This door closes the wire side of a welding wire feeder and keeps fingers off its rolls and spool. Heights are from the shelf, lengths from the case's front.

- Opening: front frame edge at 22 up to a height of 234, then leaning back by 32° (the case's front, 22 mm ahead of it, does so from 240); sill at height 60; top sheet's underside at 399; case's rear face at 560.
- The door's face is flush with the case's side. The frame lies 18 mm behind it, the spool's hub 6 mm.
- Two butt hinges on the rear face, at heights 120 and 340. Their M3 holes are 8 mm in from the door's face, 16 above and below each middle.
- A bought quarter-turn latch at length 183, height 260: 22 mm thread with flats 20 apart.
- Opened many times a day; 400 a year.

A flat 1 mm sheet of this size would flap, so I fold all five edges into a tray 18 mm deep that reaches back to the frame. Laser cutting and folding need no tool of their own at 400 a year. The corners stay open by a small slot instead of being welded.

The tray leaves 1.5 mm to the front frame, 2 at the sill and 3 under the top, which covers folding errors and some sag. Its 1 mm skin leaves 5 mm to the hub. The rear flange takes the hinge screws directly. At about 1.6 kg, with its weight 270 mm from the hinges, the door pulls on them with 4.2 N·m / 0.22 m = 19 N.

The latch's hole is 22.5 mm across, cut to 20.2 between flats, so the latch can't turn in it.

The model, in build123d:

```python
"""Door. A tray with five flanges, drawn shut."""

from math import cos, radians, sin, tan
from build123d import *

CUT = Mode.SUBTRACT
RIGHT = (1, 0, 0)
FRONT = (0, -1, 0)
CLEAR = {2.5: 2.9, 3: 3.4, 4: 4.5, 5: 5.5, 6: 6.6}  # clearance holes
SLOT_PLAY = 0.3  # how far each flange stops short of the flat face's corner
CASE_W = 240
CASE_L = 560
T, SKIN = 1.5, 1.0  # black chassis, red covers
KNEE_Z, SLOPE = 240, 32  # the front leans back above the knee
RETURN = 22  # flanges of the chassis
HALF = CASE_W / 2
DOOR_DEEP, DOOR_Z, DOOR_GAP = 18, (62, 396), 1.5
JAMB_X = DOOR_DEEP - HALF
HINGE_Z = (120, 340)
HINGE_HOLES = [(10, z) for z in (-16, 16)]
LATCH_AT = (183, 260)
LATCH_HOLE = (22.5, 20.2)


def peg(point, along, d, length, mode=Mode.ADD):
    with BuildSketch(Plane(point, z_dir=along)) as circle:
        Circle(d / 2)
    extrude(circle.sketch, length, dir=along, mode=mode)


def drill(point, along, d, depth):
    peg(point, along, d, depth, CUT)


def outline(points, plane=Plane.XY, corner=0):
    """The sketch of a polygon. Its corners are rounded alike, or by a point's third number."""
    with BuildSketch(plane) as sketch:
        Polygon(*[p[:2] for p in points], align=None)
        for x, y, radius in [(*p, corner)[:3] for p in points]:
            if radius:
                fillet(sketch.vertices().sort_by_distance((x, y, 0))[0], radius)
    return sketch.sketch


def slab(points, z0, z1, mode=Mode.ADD, plane=Plane.XY, corner=0):
    """An outline on the plane, extruded from z0 to z1."""
    extrude(outline(points, plane.offset(z0), corner), z1 - z0, dir=plane.z_dir, mode=mode)


def flange(a, b, out, up, leg, t=T, angle=90, mitre=(0, 0)):
    """A bend of inner radius t and its straight leg. a to b: where it starts on the outer face; out: onward in the sheet; up: to the inside."""
    a, b, out, up = map(Vector, (a, b, out, up))
    along, turn = (b - a).normalized(), radians(angle)
    arc = lambda r, f: a + up * 2 * t + (out * sin(f * turn) - up * cos(f * turn)) * r
    bend = Wire([Edge.make_three_point_arc(*(arc(2 * t, f) for f in (0, 0.5, 1))), Edge.make_line(arc(2 * t, 1), arc(t, 1)),
                 Edge.make_three_point_arc(*(arc(t, f) for f in (1, 0.5, 0))), Edge.make_line(arc(t, 0), a)])
    p, way = arc(2 * t, 1), (out * cos(turn) + up * sin(turn)) * leg
    q = p + b - a
    face = Face(Wire.make_polygon([p, q, q + way - along * leg * tan(radians(mitre[1])), p + way + along * leg * tan(radians(mitre[0]))]))
    add([Solid.extrude(Face(bend), b - a), Solid.extrude(face, arc(t, 1) - p)])


def behind_front(depth, z):
    """The y of a point that lies so deep behind the sloped front."""
    return (z - KNEE_Z) * tan(radians(SLOPE)) + depth / cos(radians(SLOPE))


SIDE_VIEW = Plane.YZ  # sketches in (y, z), extruded along x

deep = RETURN + DOOR_GAP + 2 * SKIN
low, top, rear = DOOR_Z[0] + 2 * SKIN, DOOR_Z[1] - 2 * SKIN, CASE_L - 2 * SKIN
corners = [(deep, low), (rear, low), (rear, top), (behind_front(deep, top), top), (deep, KNEE_Z - deep * tan(radians(SLOPE / 2)))]
with BuildPart() as door:
    slab(corners, -HALF, SKIN - HALF, plane=SIDE_VIEW)
    for p, q in zip(corners, corners[1:] + corners[:1]):
        a, b = Vector(-HALF, *p), Vector(-HALF, *q)
        along = (b - a).normalized()
        flange(a + along * SLOT_PLAY, b - along * SLOT_PLAY, along.cross(Vector(RIGHT)), RIGHT, DOOR_DEEP - 2 * SKIN, SKIN)
    with BuildSketch(SIDE_VIEW.offset(-HALF)), Locations(LATCH_AT):
        Circle(LATCH_HOLE[0] / 2)
        Rectangle(LATCH_HOLE[1], LATCH_HOLE[1], mode=Mode.INTERSECT)
    extrude(amount=SKIN, mode=CUT)
    for z in HINGE_Z:
        for x, dz in HINGE_HOLES:
            drill((JAMB_X - x, CASE_L, z + dz), FRONT, CLEAR[3], SKIN)

result = door.part
```
